The slots of a motor's stator need lining, so that the enamelled wire never touches the steel. There are twelve slots a motor, so 72,000 liners a year.

Radii count from the motor's axis. The slot runs from radius 22.75, where it is 6.0 mm wide, to radius 37, where it is 13.6 mm wide, with straight flanks. Corner radii are 0.4 mm inside and 1 mm outside. A mouth 2.5 mm wide, in the middle, opens it to the bore. The stack is 65 mm long.

A needle lays 0.8 mm wire in through the mouth, and a wedge then closes the slot from within. The finished winding is tested at 1500 V against the steel. Every 0.1 mm of thickness costs room for copper.

Thin film takes the least room from the copper, so the liner is polyester film, 0.35 mm thick, cut on a steel-rule die and folded hot over a form. The tooling for that is cheap.

The folded section follows the slot's floor and both flanks. It then turns in under the tooth tips and stops level with the sides of the 2.5 mm mouth. Without these lips the innermost wires could touch the backs of the tooth tips. They also give the wedge something to lap, while the mouth stays open for the needle.

The bends at the lips have a 0.7 mm radius, larger than the slot's 0.4, so the film stands clear of those corners.

The liner is 70 mm long, so it stands out 2.5 mm at each end. That lengthens the path from wire to steel at the stack's sharp end edges.

The part in build123d (millimetres):

```python
"""Slot liner."""

import math
from build123d import *

SHEET, SHEETS = 0.5, 130
STACK = SHEET * SHEETS
TEETH, TOOTH_W = 12, 6
SLOT_TOP = 22.75
SLOT_BOTTOM = 37
SLOT_MOUTH = 2.5
SLOT_BOTTOM_R = 1
LINER_T, LINER_LIP_R, LINER_PAST = 0.35, 0.7, 2.5  # its lips lie under the tooth tips, as far as the slot's mouth
LINER_L = STACK + 2 * LINER_PAST
WEDGE_FROM = SLOT_TOP + LINER_T


def slope(degrees):
    return math.tan(math.radians(degrees))


TOOTH_ANGLE = 360 / TEETH


def rounded_outline(points, plane=Plane.XY):
    """A face through corners (x, y) or (x, y, radius)."""
    with BuildSketch() as sketch:
        Polygon(*[p[:2] for p in points], align=None)
        for radius in sorted({p[2] for p in points if len(p) > 2}):
            wanted = [p[:2] for p in points if p[2:] == (radius,)]
            fillet([v for v in sketch.vertices() if any(math.dist((v.X, v.Y), p) < 1e-4 for p in wanted)], radius)
    face = sketch.face()
    return plane * (face if face.normal_at().Z > 0 else -face)


def slot_half_width(radius, inset=0.0):
    """From the middle of a slot to the tooth's flank."""
    return radius * slope(TOOTH_ANGLE / 2) - (TOOTH_W / 2 + inset) / math.cos(math.radians(TOOTH_ANGLE / 2))


floor, lip = SLOT_BOTTOM - LINER_T, SLOT_MOUTH / 2
half = [(SLOT_BOTTOM, slot_half_width(SLOT_BOTTOM), SLOT_BOTTOM_R), (SLOT_TOP, slot_half_width(SLOT_TOP), LINER_LIP_R), (SLOT_TOP, lip), (WEDGE_FROM, lip),
        (WEDGE_FROM, slot_half_width(WEDGE_FROM, LINER_T), LINER_LIP_R - LINER_T), (floor, slot_half_width(floor, LINER_T), SLOT_BOTTOM_R - LINER_T)]
with BuildPart() as liner:
    extrude(rounded_outline(half + [(x, -y, *r) for x, y, *r in reversed(half)]), amount=LINER_L)

result = liner.part
```
